On top of a robot's white helmet sit four 9 mm holes, on a rectangle of 72 mm across by 64 mm front to back, centred on the head. The helmet's fixing screws are reached through them. We want a silver inlay that hides the holes and reads as part of the styling. Service staff take it off a few times in the robot's life and put it back.

The helmet's top is a smooth dome. Measured down from its highest point, it is 64 mm wide and 62 deep at 2 mm, 144 by 140 at 12 mm, and 218 by 214 at 36 mm. The screw heads lie below its surface.

No load beyond a hand patting the head. Nothing may show on the inlay's face: no screw, no clip. 200 a year, indoors.

With no visible fixing allowed and hardly any load, the inlay is held by thin tape and peeled off for service. Tape holds only if the inlay's back matches the dome, so that face follows the helmet at an even 0.2 mm.

The piece is a curved skin 1.6 mm thick. It stands 1.8 mm above the helmet with its tape, enough to read as an inlay with a crisp edge. It bridges the 9 mm holes without showing them.

In plan it is about 157 mm wide and 180 deep. That leaves wide taped areas outside the 72 x 64 mm hole pattern. The front edge is a shallow point with a 170 mm radius, and the other corners are rounded, so no sharp tip lifts.

Sintered PA12 gives both curved faces without a tool at 200 a year, and it is tough enough to be flexed off and used again. Silver paint covers its grain.

The part in CadQuery (millimetres):

```python
"""Crown. Taped cover, peeled off to reach the helmet's screws.
The origin lies 153 mm under the helmet's highest point, on the middle line of the four holes; z is up, and the front is toward -y."""

import math
import cadquery as cq

TAPE = 0.2
HELMET = [(15, 152, -143, 155, 0, 3.1, 3), (55, 144, -137, 145, 0, 3.1, 3), (86, 132, -127, 131, 0, 3.1, 3), (117, 109, -106, 108, 0, 3, 2.9),
          (141, 72, -70, 70, 0, 2.7, 2.6), (151, 32, -31, 31, 0, 2.2, 2.2), (153, 8, -8, 8, 0, 2, 2)]
CROWN = [(0, -92), (72, -76), (82, 92), (-82, 92), (-72, -76)]


def even(rows, between=3):
    """More rows, on smooth curves through the given ones."""
    steps = [math.hypot(b[0] - a[0], max(abs(v - u) for u, v in zip(a[1:4], b[1:4]))) for a, b in zip(rows, rows[1:])]
    rates = [[(v - u) / h for u, v in zip(a, b)] for a, b, h in zip(rows, rows[1:], steps)]
    slopes = [rates[0], *([(p * j + q * h) / (h + j) for p, q in zip(a, b)] for a, b, h, j in zip(rates, rates[1:], steps, steps[1:])), rates[-1]]
    out = []
    for k, h in enumerate(steps):
        for t in (i / between for i in range(between)):
            out.append([(1 + 2 * t) * (1 - t) ** 2 * a + t * (1 - t) ** 2 * h * p + t * t * (3 - 2 * t) * b + t * t * (t - 1) * h * q
                        for a, b, p, q in zip(rows[k], rows[k + 1], slopes[k], slopes[k + 1])])
    return [*out, rows[-1]]


def on_row(row, degrees):
    """The point of a row's outline at that bearing from +x."""
    z, half, front, back, mid, full_front, full_back = row
    c, s = math.cos(math.radians(degrees)), math.sin(math.radians(degrees))
    depth, full = (back - mid, full_back) if s > 0 else (mid - front, full_front)
    r = (abs(c) ** full + abs(s) ** full) ** (-1 / full)
    return cq.Vector(half * r * c, mid + depth * r * s, z)


def body(rows, inset=0, seam=90, count=32):
    """The smooth solid through rows, or the one that lies inset under its surface."""
    net = [[on_row(row, seam + 360 * j / count) for j in range(count)] for row in even(rows)]
    rings = []
    for i, ring in enumerate(net):
        under, over = net[max(i - 1, 0)], net[min(i + 1, len(net) - 1)]
        points = [p - (ring[(j + 1) % count] - ring[j - 1]).cross(over[j] - under[j]).normalized() * inset for j, p in enumerate(ring)]
        if i in (0, len(net) - 1):
            level = sum(p.z for p in points) / count
            points = [cq.Vector(p.x, p.y, level) for p in points]
        edge = cq.Edge.makeSpline(points, periodic=True, parameters=list(range(count + 1)))
        rings.append(cq.Wire.assembleEdges([edge]))
    return cq.Workplane(obj=cq.Solid.makeLoft(rings))


crown = (
    cq.Workplane("XY")
    .workplane(offset=100)
    .polyline(CROWN)
    .close()
    .extrude(100)
    .edges("|Z").filter(lambda e: abs(e.Center().y + 76) < 0.1).fillet(40)
    .edges("|Z and >Y").fillet(55)
    .edges("|Z and <Y").fillet(170)
)

result = body(HELMET, -1.8).intersect(crown).cut(body(HELMET, -TAPE))
```
